When the probes are raised, the platen must pick up the microscope and carry it along. Two upright posts on the platen, 16 mm in diameter and 340 mm apart, end at the same height with an M6 thread in each top. Your part bridges them and lifts an arm of the microscope from below.

Measured from the middle between the posts, the arm, 12 mm wide, meets the bridge anywhere from 23 mm on one side to 78 mm on the other, and reaches at least 10 mm past the posts' line. The microscope's column comes within 22 mm in front of that line. The arm's underside is 22.5 mm above the posts' tops, and 7.5 mm must stay free before contact.

The load is 76 N if a helper spring fails. Focus doesn't matter while lifted. We build 40 a year.

22.5 mm less the 7.5 mm of free travel leaves a bar 15 mm thick. Drawn 20 x 15 mm bar in 6061-T6 gives that without milling: it is sawn to 360 mm, drilled and anodised.

With 76 N in the middle of a 340 mm span the bending moment is 6.5 N m, and 6,460 / 750 mm³ is under 9 MPa. It sags about 0.16 mm, which is harmless because nobody focuses while the microscope is lifted.

The 20 mm width covers the 16 mm posts. It reaches 10 mm each side of their line, so the arm always crosses the whole bar, and the column passes with 12 mm to spare.

Two 6.6 mm holes, 340 mm apart, take M6 screws from above. Their play absorbs small errors in the posts' spacing. The top stays plain, since the arm may land anywhere along the middle.

The model, in CadQuery:

```python
"""Yoke bar."""

import cadquery as cq

CLEAR = {2.5: 2.9, 3: 3.4, 4: 4.5, 5: 5.5, 6: 6.6, 8: 9, 10: 11}  # clearance holes
YOKE_Y = 170
YOKE_W = 20
YOKE_T = 15

result = (
    cq.Workplane("XY")
    .rect(YOKE_W, 2 * YOKE_Y + YOKE_W)
    .extrude(YOKE_T)
    .pushPoints([(0, -YOKE_Y), (0, YOKE_Y)])
    .circle(CLEAR[6] / 2)
    .cutThruAll()
)
```
